This piece joins a drill's spindle to a separate wheel axle that may stand 0.8 mm out of line. It forms the drill's half of a sliding-block coupling.

Datum: the spindle's shoulder. From there the spindle has a 3/8-24 UNF thread 9.5 long, with a left-hand M5 hole in its end for a countersunk locking screw. The block is 18 x 14 x 5 mm. It lies from 12.9 to 17.9, with its 18 mm length held between your faces, and must slide along them. With the coupling turned to suit, the drill must lift straight off the block. A bearing plate stands at 18.8, and floor and lid are 53.9 mm apart round the axis.

It turns at 750 rpm both ways and must bear 8.5 N m in a stall. Two a year.

Reversing would unscrew a plain threaded socket, so the left-hand screw pulls against it. Its head sits in a 90 degree seat, 11.2 mm across, in the floor between the jaws. That is the head's theoretical sharp diameter: a real one may be only 9.4 mm across. A 9.5 mm thread that ran right up to the seat would leave such a head little but thread crests to bear on. So I drill 8.5 mm through, and let a bottoming tap with a lead of one thread go in no farther than 11 mm from the shoulder. That gives 9.9 mm of full thread for the spindle's 9.5, and the head has a plain ring about 0.5 mm wide under it.

I turn the piece from C45 bar. The socket is 18 mm across, which leaves 4.2 mm of wall round the thread, and it widens to 26 for the jaws. A slot 18.1 mm wide and 5.6 deep is then milled right across. Its open ends let the block slide, and let the drill lift off when the jaws stand upright.

In a stall the block presses near opposite ends of the two jaws. With about 9.3 mm between the forces, each is 910 N, or 26 MPa over half the block's face. The slot's mouth has a 0.5 mm lead-in. The whole is 18 mm long and stops 0.8 mm short of the bearing plate.

The part in CadQuery (millimetres):

```python
"""Spindle coupling. The spindle's shoulder lies at z = 51, and +z points to the wheel axle."""

import cadquery as cq

THICK = 12.7
SUNK_HEAD = 2.24  # ISO 10642: theoretical sharp head diameter over thread diameter
LEAD_IN = 0.5
BOX_W = 165
RAIL_Y = BOX_W / 2 - THICK  # inner face of the bearing plate
SOCKET_D, JAW_D, JAW_START, JAW_FLOOR, SOCKET_END = 18, 26, 60.5, 63.4, RAIL_Y - 0.8
SLIDER_L = 18
SLIDER_PLAY = 0.1
SPINDLE_THREAD = 9.525
SOCKET_DRILL_D, SOCKET_THREAD_L = 8.5, 9.9  # full thread: the bottoming tap's lead runs out at 11
SPINDLE_SHOULDER = 51

jaw = (SLIDER_L + SLIDER_PLAY) / 2
coupling = (
    cq.Workplane("XY", origin=(0, 0, SPINDLE_SHOULDER))
    .circle(SOCKET_D / 2)
    .extrude(SOCKET_END - SPINDLE_SHOULDER)
    .faces("<Z")
    .edges()
    .chamfer(LEAD_IN)
)
jaws = cq.Workplane("XY", origin=(0, 0, JAW_START)).circle(JAW_D / 2).extrude(SOCKET_END - JAW_START)
room = (  # room between the jaws, with its lead-in
    cq.Workplane("XZ")
    .polyline([
        (-jaw, JAW_FLOOR),
        (jaw, JAW_FLOOR),
        (jaw, SOCKET_END - LEAD_IN),
        (jaw + LEAD_IN, SOCKET_END),
        (-jaw - LEAD_IN, SOCKET_END),
        (-jaw, SOCKET_END - LEAD_IN),
    ])
    .close()
    .extrude(JAW_D, both=True)
)
coupling = (
    coupling.union(jaws)
    .cut(room)
    # tapping hole, plain under the seat of the spindle's left-hand screw
    .copyWorkplane(cq.Workplane("XY", origin=(0, 0, JAW_FLOOR)))
    .cskHole(SOCKET_DRILL_D, SUNK_HEAD * 5, 90)
)
thread = (  # 3/8-24 UNF for the drill's spindle
    cq.Workplane("XY", origin=(0, 0, SPINDLE_SHOULDER))
    .circle(SPINDLE_THREAD / 2)
    .extrude(SOCKET_THREAD_L)
)

result = coupling.cut(thread)
```
